Each sprung wheel of a greenhouse robot slides up and down on two upright 16 mm posts. This part guides one post in the frame.

1. Measured up from its lower end, it passes through an 8 mm steel pad at 3.5 to 11.5 mm and a 2.5 mm steel deck at 51.5 to 54 mm, and is held in both. The frame is welded.
2. It holds two flanged plain bushes, 18 mm outside and 17 mm long with a 1 mm flange, one at each end. Their centres must be about 145 mm apart.
3. The bushes press sideways in opposite directions: up to 520 N at the top and 670 N at the bottom.
4. The two posts of a wheel are 140 mm apart and must slide without binding.
5. On some of them a frame beam crosses 102 mm above the upper end.

Needed: 240 a year.

Binding is the risk here, because welding pulls a tube out of line. So I saw the part from 25 × 4 mm S235 tube, 160 mm long, weld it in undersized at 17 mm, and only then drill and ream it to 18 mm. One pass goes right through from below: both bush seats come out in line, a jig holds the 140 mm pitch, and no tool needs the room under the beam.

The length puts the bush centres 145 mm apart. The upper bush works 99 mm above the deck, so 520 N gives 51 N m there. The reamed section of 25 over 18 mm has a modulus of 1,120 mm³, which makes 46 MPa.

Both mouths have a 0.5 mm lead-in for pressing the bushes, countersunk before welding while they are easy to reach. The 18 mm bore runs the full length and clears the 16 mm post by 1 mm all round.

The part in build123d (millimetres):

```python
"""Guide tube. Welded into pad and deck, and only then reamed right through from below."""

from build123d import *

CUT = Mode.SUBTRACT
UP = (0, 0, 1)
DOWN = (0, 0, -1)
RIGHT = (1, 0, 0)
LEAD_IN = 0.5
BUSHING_D = 18
POST_TUBE_D = 25
POST_TUBE_L = 160


def facing(point, way, x=None):
    """The plane through a point that looks along way."""
    return Plane(origin=point, z_dir=way, x_dir=x)


def bosses(plane, points, d, height):
    """Round bosses that stand on a plane."""
    with Locations(*[plane.location * Pos(*p) for p in points]):
        Cylinder(d / 2, height, align=(Align.CENTER, Align.CENTER, Align.MIN))


def holes(plane, points, d, depth):
    """Holes that go into the piece from a plane."""
    with Locations(*[plane.location * Pos(*p) for p in points]):
        Cylinder(d / 2, depth, align=(Align.CENTER, Align.CENTER, Align.MAX), mode=CUT)


def seat(plane, point, d, depth):
    """A bore with a lead-in chamfer."""
    holes(plane, [point], d, depth)
    with Locations(plane.location * Pos(*point)):
        Cone(d / 2 - 0.1, d / 2 + LEAD_IN, LEAD_IN + 0.1, align=(Align.CENTER, Align.CENTER, Align.MAX), mode=CUT)


with BuildPart() as piece:
    bosses(Plane.XY, [(0, 0)], POST_TUBE_D, POST_TUBE_L)
    for z, way in ((0, DOWN), (POST_TUBE_L, UP)):
        seat(facing((0, 0, z), way, RIGHT), (0, 0), BUSHING_D, POST_TUBE_L / 2)

result = piece.part
```
